In a solenoid valve, a small piston turns pilot air into the push that shifts the main spool. Sizes along the axis are from the floor of its bore.

- Bore: 24 mm, 14 mm deep, in 6061-T6 aluminium. The valve block's flat end closes it and stops the piston. A slot in that end, 3 mm wide and 1 mm deep, vents the spool's side of the piston to the open air.
- Pilot air, 3 to 8 bar, enters through a 1.5 mm hole in the floor, 6 mm off the bore's axis.
- Spool: its flat end, 9 mm across, waits 9 mm from the floor and must move 5 mm. Its axis lies 1 mm beside the bore's.
- Resistance: up to 73 N from the return spring, and an estimated 40 N from the spool's seals.
- Seal: lip ring 24 x 18 x 2.5 mm, lips towards the floor.
- The spring returns the piston through the spool when the air leaves.
- Greased for life. Make 2,000 a year.

At 3 bar the full bore gives 0.3 × 452 = 136 N against 73 + 40 = 113 N, which leaves 23 N for the lip ring's own friction. Shifting at the lowest pressure is to be tested.

The spool's axis is 1 mm off, so the piston is not joined to it. A plain flat face pushes on the spool's end and may slide across it. At 8 bar that contact carries at most 362 / 64 = 5.7 MPa, which acetal bears easily. Acetal also runs on the aluminium bore without scoring it.

The piston is 9 mm long overall, which leaves 5 mm of the 14 mm bore as stroke. The last 0.5 mm is a pip, 6 mm across, that holds the piston off the floor. Air then reaches the whole face at once; flat on the floor, it could start on the 1.5 mm hole alone, with 0.5 N.

The body is 23.8 mm across, 0.1 mm clear all round. The lip ring has a groove 3 mm wide with an 18 mm root. Turning from rod leaves no mould parting line across that groove.

The model, in build123d:

```python
"""Pilot piston. It only bears on the spool's end, so its bore need not line up with the spool's.

z = 0 is the face on the spool; +z points to the bore's floor, where the pip rests at z = 9.
"""

from build123d import *

Z = Vector(0, 0, 1)
SHIFT = 5
PILOT_D = 24
PILOT_DEPTH = 14
LIP_RING_D = 18
LIP_RING_W = 2.5


def turned(outline, way=Z, rounds=()):
    """An outline of (radius, place along the axis), revolved; rounds are (corner, radius)."""
    plane = Plane.XZ if way == Z else Plane((0, 0, 0), x_dir=Z, z_dir=Z.cross(way))
    with BuildPart() as part:
        with BuildSketch(plane) as section:
            with BuildLine():
                Polyline(*outline, close=True)
            make_face()
            for corner, radius in rounds:
                fillet(section.vertices().sort_by_distance((*outline[corner], 0))[0], radius)
        revolve(axis=Axis((0, 0, 0), way))
    return part.part


def ring(inner, outer, start, end, way=Z):
    return turned([(inner / 2, start), (outer / 2, start), (outer / 2, end), (inner / 2, end)], way)


def groove(root, at, width, way=Z):
    add(ring(root, root + 10, at - width / 2, at + width / 2, way), mode=Mode.SUBTRACT)


PILOT_TOP = PILOT_DEPTH - SHIFT
PILOT_PISTON = [(0, 0), (PILOT_D / 2 - 0.1, 0), (PILOT_D / 2 - 0.1, PILOT_TOP - 0.5), (3, PILOT_TOP - 0.5), (3, PILOT_TOP), (0, PILOT_TOP)]
PILOT_GROOVE = (5, LIP_RING_D, LIP_RING_W + 0.5)

at, root, width = PILOT_GROOVE
with BuildPart() as piston:
    add(turned(PILOT_PISTON))
    groove(root, at, width)

result = piston.part
```
